This block ties two beams, a leg and a folding arm together on an outdoor cargo multicopter. One design must serve all four corners; 800 a year. Datum: craft centre, mid-height of the frame.

- Beams, 26 × 46 mm inside: one along x at y = 205, ending at x = 200; one along y at x = 265, ending at y = 185.
- Plates at z = ±25, M5 screws at (178, 205), (265, 170), (220, 258), (258, 220).
- Cross screws, M5: through the first beam at x = 164 and 192, z = -13; through the second at y = 142, z = ±13.
- Leg: upright 28 mm tube at (305, 205), M6 bolt along x at z = 0.
- Arm: flange square to the 45 degree diagonal, 345 from centre. Spigot 30 × 3, cable opening 25, four M6 at 45 degrees on a 43 circle, 4 mm dowel 22 from its axis toward +x.

Arm leads enter from inboard. The arm lifts with 430 N m.

Everything meets at odd angles in one place, so I mill the block from 6061-T6: the plan from both sides, then the arm's face with the block stood up in soft jaws. Cross holes are drilled in a jig.

Two stubs of 25.5 × 45.5 mm, 45 and 50 mm long, enter the beams with 0.5 mm for epoxy. They are bored 18.5 mm to save weight. The leg passes through a 28.3 mm bore.

The arm's moment pulls hardest on the two M6 screws far from the flange's pressed edge, about 5 kN each. They are threaded into a 14 mm wall, more than twice their diameter. Behind it a triangular pocket goes right through the block; the leads come in by a 25 mm window and turn there toward the arm.

The block is symmetrical about mid-height, with the first beam's cross holes at z = 13 as well as -13. Turned over, it fits the opposite hand.

CAD program (FreeCAD, mm):

```python
"""Corner block. Joins two beams, a leg and an arm. It is the same either way up, so one piece serves all four corners."""

import FreeCAD as App
import Part
from FreeCAD import Vector
from math import cos, radians, sin, sqrt

PITCH = {3: 0.5, 4: 0.7, 5: 0.8, 6: 1, 8: 1.25, 10: 1.5}
CLEAR = {3: 3.4, 4: 4.5, 5: 5.5, 6: 6.6, 8: 8.2}
BOND = 0.3
LEAD_IN = 0.5
BEAM_W, BEAM_H, BEAM_WALL = 30, 50, 2
SIDE_Y, SIDE_END = 205, 200
CROSS_X, CROSS_END = 265, 185
TENON_W, TENON_H = BEAM_W - 2 * BEAM_WALL - 0.5, BEAM_H - 2 * BEAM_WALL - 0.5  # epoxy fills what the box tube's tolerance leaves
SIDE_TENON, CROSS_TENON, TENON_BORE, TENON_BORE_L = 45, 50, 18.5, (70, 52)
CORNER_FACE, CORNER_HALF, CORNER_WALL, CORNER_FLANK = 345, 38, 14, 211
CORNER_SCREW_R, CORNER_SCREW_SIDE, CROSS_SCREW_Y = 338, 27, 170
CABLE_WAY, WINDOW_X = 25, 234
DOWEL, DOWEL_R = (4, 16), 22  # clocks a hinge to its corner
HOOP_D = 28
LEG_X = 305
LEG_BORE, LEG_BOSS_R, LEG_FLAT = HOOP_D + BOND, 18, 16.5
HANGERS_X = (-178, -115, 115, 178)
HANGER_SCREW_X = 14
HANGER_SCREW_Z = -13
TRAY_BOLT_Y = 142
TRAY_BOLT_Z = 13
ROOT_BOLT_R = 21.5
ROOT_SPIGOT = (30, 3)
X, Y, Z = Vector(1, 0, 0), Vector(0, 1, 0), Vector(0, 0, 1)
BOTH = (1, -1)


def drilling(at, along, d, depth, tap=False, blind=False, sink=0):
    """The solids that one hole takes away."""
    at = Vector(*at)
    tools = [Part.makeCylinder(d / 2, depth, at, along)]
    if blind and tap:
        tools.append(Part.makeCylinder((d - PITCH[d]) / 2, depth + 3 * PITCH[d], at, along))
    if sink:
        tools.append(Part.makeCone(sink / 2, d / 2, (sink - d) / 2, at, along))
    return tools


def drill(shape, holes):
    for tools in holes:
        for tool in tools:
            shape = shape.cut(tool)
    return shape


def seat_bore(at, along, d, depth):
    """A bore with a lead-in for what is pushed into it."""
    return drilling(at, along, d, depth, sink=d + 2 * LEAD_IN)


def polar(r, angle):
    return r * cos(radians(angle)), r * sin(radians(angle))


def square(r, turn=45):
    """Four places on a bolt circle."""
    return [polar(r, turn + 90 * k) for k in range(4)]


def diagonal(r, side):
    """The point r along the first arm and side to its left."""
    return (r - side) / sqrt(2), (r + side) / sqrt(2)


def upright(shape):
    """The edges that run from bottom to top."""
    return [e for e in shape.Edges if e.BoundBox.ZLength > 1]


def near(shape, *points):
    """The upright edge nearest to each point."""
    edges = upright(shape)
    return [min(edges, key=lambda e: e.CenterOfMass.distanceToPoint(Vector(*p, 0))) for p in points]


def prism(points, height):
    """A polygon extruded to half the height each way."""
    corners = [Vector(x, y, -height / 2) for x, y in points]
    return Part.Face(Part.makePolygon(corners + corners[:1])).extrude(Z * height)


def block(x, y, z):
    """A box between two x, two y and two z."""
    return Part.makeBox(abs(x[1] - x[0]), abs(y[1] - y[0]), abs(z[1] - z[0]), Vector(min(x), min(y), min(z)))


SIDE_SCREW_X = HANGERS_X[-1]
CORNER_SCREWS = [(SIDE_SCREW_X, SIDE_Y), (CROSS_X, CROSS_SCREW_Y), *(diagonal(CORNER_SCREW_R, s * CORNER_SCREW_SIDE) for s in BOTH)]
TENON_SCREWS_X = [x + s * HANGER_SCREW_X for x in HANGERS_X[::3] for s in BOTH]
OUTWARD = Vector(1, 1, 0).normalize()
CORNER_EDGE = [diagonal(CORNER_FACE, -CORNER_HALF), diagonal(CORNER_FACE, CORNER_HALF)]
CORNER_EDGE.append((CORNER_FLANK, CORNER_EDGE[1][1] - CORNER_EDGE[1][0] + CORNER_FLANK))
CORNER_PLATE_HOLES = [drilling((x, y, s * h / 2), Z * -s, 5, 16.5, tap=True, blind=True) for (x, y), h in zip(CORNER_SCREWS, (TENON_H, TENON_H, BEAM_H, BEAM_H)) for s in BOTH]
CORNER_BORES = [seat_bore((*diagonal(CORNER_FACE, 0), 0), -OUTWARD, ROOT_SPIGOT[0], ROOT_SPIGOT[1] + 0.5), drilling((*diagonal(CORNER_FACE, 0), 0), -OUTWARD, CABLE_WAY, CORNER_WALL + 1)]
CORNER_ROOT_HOLES = [drilling((*diagonal(CORNER_FACE, side), z), -OUTWARD, 6, CORNER_WALL + 1, tap=True) for side, z in square(ROOT_BOLT_R)]
CORNER_DOWEL_HOLE = drilling((*diagonal(CORNER_FACE, -DOWEL_R), 0), -OUTWARD, DOWEL[0] - 0.02, CORNER_WALL + 1)
CORNER_JIG_HOLES = [drilling((WINDOW_X, SIDE_Y - TENON_W / 2, 0), Y, CABLE_WAY, 7, sink=CABLE_WAY + 2),
                    drilling((SIDE_END - SIDE_TENON, SIDE_Y, 0), X, TENON_BORE, TENON_BORE_L[0]),
                    drilling((CROSS_X, CROSS_END - CROSS_TENON, 0), Y, TENON_BORE, TENON_BORE_L[1], blind=True),
                    drilling((LEG_X + LEG_FLAT, SIDE_Y, 0), -X, CLEAR[6], 6),
                    drilling((LEG_X - LEG_BORE / 2 + 0.5, SIDE_Y, 0), -X, 6, 17, tap=True, blind=True),
                    *(drilling((x, SIDE_Y - TENON_W / 2, s * HANGER_SCREW_Z), Y, CLEAR[5], TENON_W) for x in TENON_SCREWS_X[-2:] for s in BOTH),
                    *(drilling((CROSS_X - TENON_W / 2, TRAY_BOLT_Y, s * TRAY_BOLT_Z), X, CLEAR[5], TENON_W) for s in BOTH)]

inner, outer = SIDE_Y - TENON_W / 2, SIDE_Y + TENON_W / 2
fore, aft = CROSS_X - TENON_W / 2, CROSS_X + TENON_W / 2
side_tip, cross_tip = SIDE_END - SIDE_TENON, CROSS_END - CROSS_TENON
face_foot = diagonal(CORNER_FACE, -CORNER_HALF - 4)
room_x, room_y, room_sum = CORNER_FLANK + 6, inner + 5, (CORNER_FACE - CORNER_WALL) * sqrt(2)

corner = prism([(side_tip, inner), (fore, inner), (fore, cross_tip), (aft, cross_tip), (aft, inner), (LEG_X, inner), (LEG_X, face_foot[1]),
                face_foot, *CORNER_EDGE[1:], (CORNER_FLANK, outer), (side_tip, outer)], BEAM_H)
corner = corner.fuse(Part.makeCylinder(LEG_BOSS_R, BEAM_H, Vector(LEG_X, SIDE_Y, -BEAM_H / 2)))
corner = corner.cut(block((LEG_X + LEG_FLAT, LEG_X + LEG_BOSS_R + 1), (inner, outer), (-BEAM_H, BEAM_H))).removeSplitter()
corner = corner.makeFillet(5.5, near(corner, (fore, inner), (aft, inner), face_foot, (CORNER_FLANK, outer), (LEG_X - 12, inner), (LEG_X - 15, face_foot[1])))
corner = corner.makeChamfer(1, near(corner, (side_tip, inner), (side_tip, outer), (fore, cross_tip), (aft, cross_tip)))

for s in BOTH:
    step = (s * TENON_H / 2, s * BEAM_H)
    corner = corner.cut(block((side_tip, SIDE_END), (inner, outer), step))
    corner = corner.cut(block((fore, aft), (cross_tip, CROSS_END), step))

room = prism([(room_x, room_y), (room_sum - room_y, room_y), (room_x, room_sum - room_x)], 2 * BEAM_H)
room = room.makeFillet(3.5, upright(room))
corner = corner.cut(room)
corner = corner.cut(Part.makeCylinder(LEG_BORE / 2, 2 * BEAM_H, Vector(LEG_X, SIDE_Y, -BEAM_H)))

corner = drill(corner, CORNER_BORES + CORNER_PLATE_HOLES + CORNER_ROOT_HOLES + [CORNER_DOWEL_HOLE] + CORNER_JIG_HOLES)

result = corner.removeSplitter()
Part.show(result)
```
